A toy's nylon propeller needs a bearing between itself and a fixed steel spindle.

- Spindle: 1.98 mm, hardened and ground.
- Propeller bore: 4.0 mm, from height 6.6 to 13.15 above the toy's underside. The part is pressed in and must not creep.
- Thrust washers, 3.2 mm across: faces at 6.2 and 13.4. They must run on this part and not on the nylon, with 0.1 mm free at each end.
- Speed up to 15,000 rpm; side load from the gear about 0.6 N at peak; thrust 0.23 N.
- Greased once, never serviced.
- 200,000 a year.

The load is small and the speed is high. Over a bore of 2.03 × 7 mm, 0.6 N is 0.04 MPa on average, and the surface runs at 1.6 m/s, which is light work for greased brass on hardened steel. A ball bearing would cost more and isn't needed.

Free-cutting brass C360 is turned from bar and the bore reamed to 2.03 mm, which leaves 0.05 mm for grease. The outside is 4.1 mm, so the nylon grips it with 0.1 mm of interference. Nylon relaxes under a steady stretch, so that grip alone may let the bush creep in time. A straight knurl from 1.5 to 5.5 mm along its length, 4.1 mm over the crests, therefore gives the nylon 32 grooves, 0.15 mm deep, to settle into. They stop short of both ends, so they hold the bush lengthwise as well as against turning. The knurl is rolled on a band turned to 4.0 mm, since rolling raises the crests, and before the bore is reamed, so that it can't squeeze the bore. A 0.2 mm chamfer at both outer edges leads it in from either end.

It is 7 mm long. That keeps 0.1 mm to each washer and leaves the brass 0.3 mm proud of the propeller below and 0.15 mm above.

The model, in CadQuery:

```python
"""Bush. z = 0 is its lower end, 6.3 mm above the toy's underside."""

import cadquery as cq

BUSH_D = 4.1
BUSH_BORE = 2.03
BUSH_L = 7
BUSH_CHAMFER = 0.2
BUSH_KNURL = (1.5, 5.5)  # straight, BUSH_D over the crests
KNURL_GROOVES = 32
KNURL_DEPTH = 0.15

bush = (
    cq.Workplane("XY")
    .circle(BUSH_D / 2)
    .extrude(BUSH_L)
    .edges("%CIRCLE")
    .chamfer(BUSH_CHAMFER)
    .faces(">Z")
    .workplane()
    .hole(BUSH_BORE)
)

# Knurl: each groove is the inner half of a square that stands on its corner
grooves = (
    cq.Workplane("XY")
    .workplane(offset=BUSH_KNURL[0])
    .polarArray(BUSH_D / 2, 0, 360, KNURL_GROOVES)
    .polygon(4, 2 * KNURL_DEPTH)
    .extrude(BUSH_KNURL[1] - BUSH_KNURL[0])
)

result = bush.cut(grooves)
```
